When a reclining therapy chair stands upright, its two spars lean back on rubber buffers, which take the jolt of a patient sitting down. Design the piece that holds one buffer on the base. The buffer is 40 mm in diameter with an M8 × 23 stud; its axis is 79 mm above the floor, and its seat faces forward and 10° upward. The only support is the flat inner side of a welded steel beam, 77 mm sideways from that axis, between 36 and 120 mm above the floor. A patient on the seat's front edge presses each buffer with 1.2 kN; allow double for a drop. Each chair has two, so 120 are made yearly.

This is a short cantilever loaded across its face. A flat S235 plate does the job: laser-cut, tapped, and welded by its end to the beam, then coated with the base.

The plate is 20 mm thick, so nearly all of the 23 mm stud is in thread. It is 70 mm high at the beam and tapers to 50 mm round the buffer, which leaves 5 mm beyond the rubber. Set at 10°, the root still lands on the beam's flat side, clear of its rounded corners.

With the doubled load, the root carries 2,400 N × 77 mm = 185 N m. A 70 × 20 section has a modulus of 4,670 mm³, so the stress is 40 MPa. The nose corners are rounded to 15 mm.

The part in CadQuery (millimetres):

```python
"""Rest arm, drawn lying flat. Its buffer is the origin and sits on the face z = 0, and +x is welded to a base beam. In the chair, z points rearward and 10° down."""

import cadquery as cq

BEAM = (100, 50, 4)
SHROUD_Y = 277
BEAM_Y = SHROUD_Y - BEAM[1] / 2
REST_ARM = (70, 20)
REST_BUFFER = (40, 20, 23)
SPAR_Y = 150

(height, t), root, nose = REST_ARM, BEAM_Y - BEAM[1] / 2 - SPAR_Y, REST_BUFFER[0] / 2 + 5
arm = (
    cq.Workplane("XY")
    .polyline([(root, -height / 2), (root, height / 2), (-nose, nose), (-nose, -nose)])
    .close()
    .extrude(t)
    .edges("|Z and <X")
    .fillet(15)
    .faces(">Z")
    .workplane(origin=(0, 0, t))
    .hole(8)
)

result = arm
```
